Housing for a robot's drives behind an excavator's seat; rain, vibration, 20 a year. The datum is the middle of its back's outer face: x right, y up, z forward.
- Inside: a 344 × 240 mm plate on M4 mounts at (±163, ±106). Equipment reaches z 92; wires need 28 mm more. Sockets reach 17 mm inside the walls.
- Back: M6 screws at (±130, −29) and (±130, −113).
- Top (x, z): 20 mm sockets at (±157, 35) and (±157, 78); 8 mm aerials at (16, 88) and (81, 88); M5 handle screws at (±43, 50).
- Underside: socket at (−132, 58).
- Right (y, z): sockets at y 108, 58, 8 and −42, z 58.
- Left: 20 mm receiver boss at (7, 50), M4 screws 45 mm either side; 12 mm lamp at (−92, 50).
- Lid nuts, 6 mm: top and underside, x ±120, z 108.

Twenty boxes a year don't pay for a mould, and sheet metal puts nearly every opening into one laser program. I use 1.52 mm DC01 steel, cheap and easily bent, and coat it against rain. It weighs about 3.2 kg.

One blank gets four sides bent up to 396 × 292 × 120 mm outside. That leaves 24.5 mm round the mounting plate, enough for the backs of the sockets, and 28 mm above the equipment for the wires to turn.

The walls stop 0.2 mm short of each other both ways at the corners, which leaves a slit of 0.28 mm, and the bends leave a notch 3 mm square at its foot. I close these with a bead of sealant, since welding would warp the thin walls that the lid has to seal on.

The holes fit their parts closely: 20.2 mm for sockets and receiver, 12.2 mm for the lamp, 8.2 mm for aerials and 6 mm for the closed rivet nuts of the lid. A coat of 60 to 80 µm narrows each hole by 0.12 to 0.16 mm, too much for the nuts' 5.9 mm bodies, so the 6 mm holes must be plugged while the box is coated. Their edges stay bare, so the nuts are set wet in sealant to keep rust out. The 4 mm holes for the mounts' clinched studs are drilled after bending, and the studs go in before the coat, which would narrow these holes too; caps keep their threads clean.

CAD program (CadQuery, mm):

```python
"""Box."""

import math
import cadquery as cq

SIDES = (1, -1)  # the two ways along an axis
CLEAR = {3: 3.4, 4: 4.5, 5: 5.5, 6: 6.6, 8: 9}
BAR_H = (397, 126)
CARRIER_H = 481
BOX_W, BOX_H, BOX_MID = 396, 292, 510
BOX_D, BOX_T, BOX_R = 120, 1.52, 1.52  # depth
BOX_SCREWS = [(s * 130, h - BOX_MID) for s in SIDES for h in (BAR_H[0], CARRIER_H)]
LID_SCREW_X = 120
LID_SCREW_Z = 108
CONNECTOR_HOLE, RIVET_HOLE, AERIAL_HOLE, LAMP_HOLE = 20.2, 6, 8.2, 12.2
TOP_PLUGS = [(-s * 157, z) for s in SIDES for z in (35, 78)]
SIDE_PLUGS = [(108 - 50 * k, 58) for k in range(4)]
LOCK_PLUG = (-132, 58)  # underneath
HANDLE_HALF = 43
HANDLE_Z = 50
AERIALS = [(81, 88), (16, 88)]
RECEIVER, RECEIVER_SCREW, LAMP = (7, 50), 45, (-92, 50)
CORNER_GAP = 0.2
MOUNTS = [(a * 163, b * 106) for a in SIDES for b in SIDES]
STUD_HOLE, FLOOR_HOLES = 4, [(CLEAR[6], *at) for at in BOX_SCREWS]
WALL_HOLES = {  # by the way that the wall faces: diameter, place along the wall, height
    (0, 1): [(CONNECTOR_HOLE, *at) for at in TOP_PLUGS] + [(AERIAL_HOLE, *at) for at in AERIALS]
    + [(d, s * x, z) for d, x, z in ((CLEAR[5], HANDLE_HALF, HANDLE_Z), (RIVET_HOLE, LID_SCREW_X, LID_SCREW_Z)) for s in SIDES],
    (0, -1): [(CONNECTOR_HOLE, *LOCK_PLUG)] + [(RIVET_HOLE, s * LID_SCREW_X, LID_SCREW_Z) for s in SIDES],
    (1, 0): [(CONNECTOR_HOLE, *at) for at in SIDE_PLUGS],
    (-1, 0): [(CONNECTOR_HOLE, *RECEIVER), (LAMP_HOLE, *LAMP)] + [(CLEAR[4], RECEIVER[0] + s * RECEIVER_SCREW, RECEIVER[1]) for s in SIDES],
}


def tray(width, height, depth):
    """A sheet floor on z = 0 with four sides bent up to these outside sizes."""
    bend = BOX_R + BOX_T
    q = math.sqrt(0.5)
    body = cq.Workplane("XY").box(width - 2 * bend, height - 2 * bend, BOX_T, centered=(True, True, False))
    for turn, (length, reach) in zip((0, 90, 180, 270), ((width, height), (height, width)) * 2):
        y = reach / 2 - bend
        arc = (
            cq.Workplane("YZ")
            .moveTo(y, 0)
            .threePointArc((y + bend * q, bend - bend * q), (y + bend, bend))
            .lineTo(y + BOX_R, bend)
            .threePointArc((y + BOX_R * q, bend - BOX_R * q), (y, BOX_T))
            .close()
            .extrude(length / 2 - bend, both=True)
        )
        wall = (
            cq.Workplane("XY", origin=(0, (reach - BOX_T) / 2, bend))
            .box(length - 2 * (BOX_T + CORNER_GAP), BOX_T, depth - bend, centered=(True, True, False))
        )
        side = arc.union(wall).rotate((0, 0, 0), (0, 0, 1), turn)
        body = body.union(side)
    return body


box = tray(BOX_W, BOX_H, BOX_D)
for d, x, y in FLOOR_HOLES + [(STUD_HOLE, *at) for at in MOUNTS]:
    box = box.cut(cq.Workplane("XY").center(x, y).circle(d / 2).extrude(BOX_T))
for (a, b), holes in WALL_HOLES.items():
    face = cq.Workplane("YZ" if a else "XZ", origin=(a * BOX_W / 2, b * BOX_H / 2, 0))
    inward = (b - a) * BOX_T  # YZ looks along +x, XZ along -y
    for d, along, z in holes:
        box = box.cut(face.pushPoints([(along, z)]).circle(d / 2).extrude(inward))

result = box
```
